This housing of an air-driven rotary table (600 a year) holds two 5/8 inch pistons, which enter from -x, run along x at y ±11.1, z 13 from the mounting face's centre, and reach x ±33.2; a 14.1 mm pinion on the z axis drives between them. Its bearings are 19 x 5 from z 1.3, fitted from below, and 27 x 4 from z 24, fitted from above, while the table's 66.4 mm boss turns at z 28.4 and its 88.9 mm rim at z 32.1. The lower bearing stands about 1 mm into the bores, beside the pistons' 13 mm waists, so it goes in after the pistons. The table comes down at mid-swing, guided by a pin through its 1/8 inch dowel hole at x 0, y 23.25. End plugs (11/16-32, 19.4 mm heads seating at x -42, O-ring 15.5 x 1.5 on a 15.8 spigot) and 1/4-28 stop screws at y ±8.3 on the +x side, each with a 12.7 mm bonded seal under its nut, close the bores, each bore's plug end shares air at up to 6.9 bar with the other's stop end, and four No. 10-32 screws and two 1/8 inch dowels on a 59.5 mm circle, at free angles, hold the base.

Round outside, bearings on one axis and 600 a year point to turning from 6061-T6 bar, followed by drilling and milling. I make it 88.4 mm across, just inside the table's rim. Hard anodising protects the bores, which are honed afterwards to 15.875 mm.

The bearing seats face opposite ways, so one preload loads both. Where the pinion opens into each bore, a 16.5 mm relief with 30 degree ramps lets the piston seals pass the window's edges on their way in.

Seven drillings closed by set screws, with two slanted feeds, link the chambers. The upper runs are 5.4 mm wide and lie midway between bore roof and recess floor, leaving 0.83 mm on each side, so every body needs a leak test. The base screws stand at 60 degrees to the bores, where they miss the galleries.

The plug's O-ring lies in an 18.2 mm groove that also lets the thread run out: (18.2 − 15.8) / 2 = 1.2 mm, a 20% squeeze.

CAD program (CadQuery, mm):

```python
"""Body."""

import cadquery as cq
from math import cos, radians, sin, tan

INCH = 25.4
DRILL_POINT = 118
NO_6_40 = (3.51, INCH / 40, 3)
NO_10_32 = (4.83, INCH / 32, 4.1)
QUARTER_28 = (6.35, INCH / 28, 5.4)
PLUG_THREAD = (17.46, INCH / 32, 16.7)  # 11/16-32 UN
M5 = (5, 0.8, 4.3)  # the largest drill that class 6H allows
BODY_D = 88.4
BODY_H = 31.75
BODY_EDGE = 0.4
LEAD_IN = 0.3
RECESS_D = 67.2  # room for the table's boss
RECESS_Z = 28
GEAR_ROOM_D = 14.6
UPPER_RELIEF_D = 24.8  # clears the inner ring
UPPER_RELIEF_Z = 23.2
SETTING_HOLE = (3.2, 4)  # diameter, depth: a pin in it guides a dowel hole of the table down at mid-swing
MOUNT_ANGLES = (60, 120, 240, 300)
MOUNT_DEPTH = 8
MOUNT_DRILL_DEPTH = 10.5
BASE_DOWEL_ANGLES = (90, 270)
BASE_DOWEL_DEPTH = 6
BASE_DOWEL_DRILL_DEPTH = 7
UPPER_BEARING = (20, 27, 4, 22.4)  # 6704
LOWER_BEARING = (10, 19, 5, 12.9)  # 6800
UPPER_SEAT_D = UPPER_BEARING[1] + 0.01  # H7: the table goes in and comes out by hand, with its bearing
LOWER_SEAT_D = LOWER_BEARING[1] - 0.015  # N7
UPPER_BEARING_Z = RECESS_Z - UPPER_BEARING[2]
LOWER_BEARING_Z = 1.3
LOWER_SEAT_TOP = LOWER_BEARING_Z + LOWER_BEARING[2]
BORE_D = 5 / 8 * INCH  # as honed, after anodising; the largest whose seals pass the plug's thread
BORE_Y = 11.1
BORE_Z = 13
BORE_DRILL = 15.5
BORE_END_X = 34.5
REAM_END_X = 34
BORE_LEAD_ANGLE = 30
WINDOW_RELIEF = (16.5, 6.8)  # diameter, half length: the seals pass gear room and lower bearing seat clear of their edges
PLUG_SEAT_X = -42
PLUG_SEAT_D = 19.8
PLUG_FLOOR_X = -34.6
PLUG_GROOVE = (18.2, 2)  # diameter, width: the thread runs out in it, and it holds the plug's O-ring
STOP_Y = 8.3
STOP_SEAT_X = 41.2
STOP_SEAT_D = 13.2
SMALL = (NO_6_40, 3.6, 4.76)  # thread, diameter of the mouth, length of the set screw that closes it
NARROW = (M5, 5.2, 5)
WIDE = (QUARTER_28, 6.5, 4.76)
LOWER_Z = 3.7
UPPER_Z = (BORE_Z + BORE_D / 2 + RECESS_Z) / 2
UPPER_SLANT = 23  # to the bores
UPPER_DEPTHS = (4.2, 47.4)
CROSS_MOUTH = 35.5  # degrees from +x
CROSS_HEADING = 98
GALLERIES = {  # the near bore is at -y, the far one at +y; size, mouth's angle, height, heading, fall in degrees, depth of the mouth, depth in all
    "lower cross": (NARROW, -CROSS_MOUTH, LOWER_Z, CROSS_HEADING, 0, 3, 31),  # opens into the floor of the near bore's end
    "lower link": (SMALL, 41.5, 2.65, -94, 0, 2, 24.6),  # from the run to the cross, under the far bore
    "lower run, stop end": (NARROW, 23, 3.5, 178, 0, 1.5, 35.5),
    "lower run, plug end": (WIDE, 151.3, 4.3, -3.5, 0.8, 1.6, 44.8),
    "upper cross": (NARROW, CROSS_MOUTH, 21.5, -CROSS_HEADING, -3, 3, 31),  # opens into the roof of the far bore's end
    "upper run, stop end": (WIDE, 0, UPPER_Z, 180 + UPPER_SLANT, 0, *UPPER_DEPTHS),
    "upper run, plug end": (WIDE, 180, UPPER_Z, -UPPER_SLANT, 0, *UPPER_DEPTHS),
}
GALLERY_TAP_DEPTH = 6.3
FEED_D = 3  # slanted drillings from the plug ends to the runs
FEED_ANGLE = 45  # to the bore
FEED_X = -33  # in the bore's wall, beyond the seals' travel
FEED_DEPTH = 6.2
FEED_MEETS_X = -28
TABLE_UNDER_EDGE = 0.2
DOWEL_D = 3.175
DOWEL_DRILL = 3
DOWEL_CIRCLE = 46.5
SCREW_CIRCLE = 59.5
DOWEL_SINK = 3.5
SCREW_SINK = 5


def point_length(d):
    """Length of a twist drill's point."""
    return d / 2 / tan(radians(DRILL_POINT / 2))


def round_piece(*corners):
    """A round piece about the z axis, from the (diameter, z) corners of its section."""
    section = cq.Workplane("XZ").polyline([(d / 2, z) for d, z in corners]).close()
    return section.revolve(360, (0, 0, 0), (0, 1, 0))


def place(piece, at, along):
    """The piece with its origin at `at` and its z axis along `along`."""
    return cq.Workplane(obj=piece.val().moved(cq.Plane(origin=at, normal=along).location))


def drilling(at, along, d, depth, clear=0):
    """The room that a twist drill leaves, full size from `clear` before `at` to `depth` beyond it."""
    room = round_piece((0, -clear), (d, -clear), (d, depth), (0, depth + point_length(d)))
    return place(room, at, along)


def gallery(name):
    """Where a gallery's mouth lies on the body, and the way it runs."""
    _, angle, z, heading, fall, _, _ = GALLERIES[name]
    level, drop = polar(1, fall)
    return cq.Vector(*polar(BODY_D / 2, angle), z), cq.Vector(*polar(level, heading), -drop)


def on_gallery(name, x):
    mouth, way = gallery(name)
    return mouth + way * ((x - mouth.x) / way.x)


def plugged_drillings():
    """Size, mouth, way, depth of the mouth and depth in all, of each drilling that a set screw closes."""
    return [(size, *gallery(name), seat, depth) for name, (size, *_, seat, depth) in GALLERIES.items()]


def feeds():
    """Start in the bore's wall, and way, of the two drillings that go in through the plug mouths."""
    rows, (along, across) = [], polar(1, FEED_ANGLE)
    for y, run in ((-BORE_Y, "upper run, plug end"), (BORE_Y, "lower run, plug end")):
        outward = (on_gallery(run, x=FEED_MEETS_X) - cq.Vector(FEED_MEETS_X, y, BORE_Z)).normalized()
        rows.append((cq.Vector(FEED_X, y, BORE_Z) + outward * (BORE_D / 2), cq.Vector(along, 0, 0) + outward * across))
    return rows


def window_relief():
    """Diameter and x of the four corners of a gear window's relief and its ramps."""
    relief_d, half = WINDOW_RELIEF
    ramp = (relief_d - BORE_D) / 2 / tan(radians(BORE_LEAD_ANGLE))
    return [(BORE_D, -half - ramp), (relief_d, -half), (relief_d, half), (BORE_D, half + ramp)]


def polar(r, angle):
    return r * cos(radians(angle)), r * sin(radians(angle))


upper_d, lower_d = UPPER_SEAT_D, LOWER_SEAT_D
body = round_piece(
    (lower_d + 2 * LEAD_IN, 0), (BODY_D - 2 * BODY_EDGE, 0), (BODY_D, BODY_EDGE),
    (BODY_D, BODY_H - TABLE_UNDER_EDGE), (BODY_D - 2 * TABLE_UNDER_EDGE, BODY_H),
    (RECESS_D + 2 * LEAD_IN, BODY_H), (RECESS_D, BODY_H - LEAD_IN), (RECESS_D, RECESS_Z),
    (upper_d + 2 * LEAD_IN, RECESS_Z), (upper_d, RECESS_Z - LEAD_IN), (upper_d, UPPER_BEARING_Z),
    (UPPER_RELIEF_D, UPPER_BEARING_Z), (UPPER_RELIEF_D, UPPER_RELIEF_Z),
    (GEAR_ROOM_D + 2 * LEAD_IN, UPPER_RELIEF_Z), (GEAR_ROOM_D, UPPER_RELIEF_Z - LEAD_IN),
    (GEAR_ROOM_D, LOWER_SEAT_TOP), (lower_d, LOWER_SEAT_TOP), (lower_d, LEAD_IN))
body = body.cut(drilling((0, DOWEL_CIRCLE / 2, RECESS_Z), (0, 0, -1), *SETTING_HOLE))

# cylinders: seat and thread of the plug, seal groove, lead-in, reamed bore with its relief round the gear window
outside = -BODY_D / 2 - 1
groove_d, groove_x = PLUG_GROOVE[0], PLUG_FLOOR_X - PLUG_GROOVE[1]
cylinder = round_piece(
    (0, outside), (PLUG_SEAT_D, outside), (PLUG_SEAT_D, PLUG_SEAT_X), (PLUG_THREAD[0], PLUG_SEAT_X),
    (PLUG_THREAD[0], groove_x), (groove_d, groove_x), (groove_d, PLUG_FLOOR_X),
    (BORE_D + 2 * LEAD_IN, PLUG_FLOOR_X), (BORE_D, PLUG_FLOOR_X + LEAD_IN / tan(radians(BORE_LEAD_ANGLE))),
    *window_relief(), (BORE_D, REAM_END_X), (BORE_DRILL, REAM_END_X), (BORE_DRILL, BORE_END_X), (0, BORE_END_X))
for y in (-BORE_Y, BORE_Y):
    body = body.cut(place(cylinder, (0, y, BORE_Z), (1, 0, 0)))

# stop screws: spot face and thread
stops = cq.Workplane("YZ", origin=(STOP_SEAT_X, 0, 0)).pushPoints([(y, BORE_Z) for y in (-STOP_Y, STOP_Y)])
body = body.cut(stops.circle(STOP_SEAT_D / 2).extrude(BODY_D / 2 - STOP_SEAT_X + 1))
stops = cq.Workplane("YZ", origin=(STOP_SEAT_X, 0, 0)).pushPoints([(y, BORE_Z) for y in (-STOP_Y, STOP_Y)])
body = body.cut(stops.circle(QUARTER_28[0] / 2).extrude(REAM_END_X - STOP_SEAT_X))

# air galleries
for ((thread_d, _, drill_d), mouth_d, _), mouth, way, seat, depth in plugged_drillings():
    thread = cq.Workplane(cq.Plane(origin=mouth + way * seat, normal=way)).circle(thread_d / 2).extrude(GALLERY_TAP_DEPTH)
    body = (
        body.cut(drilling(mouth, way, mouth_d, seat, clear=mouth_d))
        .cut(drilling(mouth, way, drill_d, depth))
        .cut(thread)
    )
for start, way in feeds():
    body = body.cut(drilling(start, way, FEED_D, FEED_DEPTH, clear=FEED_D))

# base: four No. 10-32 mounting holes and two 1/8 inch dowel holes
mounts = [polar(SCREW_CIRCLE / 2, angle) for angle in MOUNT_ANGLES]
dowels = [polar(SCREW_CIRCLE / 2, angle) for angle in BASE_DOWEL_ANGLES]
for x, y in mounts:
    body = body.cut(drilling((x, y, 0), (0, 0, 1), NO_10_32[2], MOUNT_DRILL_DEPTH))
for x, y in dowels:
    body = body.cut(drilling((x, y, 0), (0, 0, 1), DOWEL_DRILL, BASE_DOWEL_DRILL_DEPTH))
underside = cq.Workplane("XY").transformed(rotate=(180, 0, 0))
body = (
    body.copyWorkplane(underside)
    .pushPoints([(x, -y) for x, y in mounts])
    .cskHole(NO_10_32[0], SCREW_SINK, 90, MOUNT_DEPTH)
)
body = (
    body.copyWorkplane(underside)
    .pushPoints([(x, -y) for x, y in dowels])
    .cskHole(DOWEL_D, DOWEL_SINK, 90, BASE_DOWEL_DEPTH)
)

result = body
```
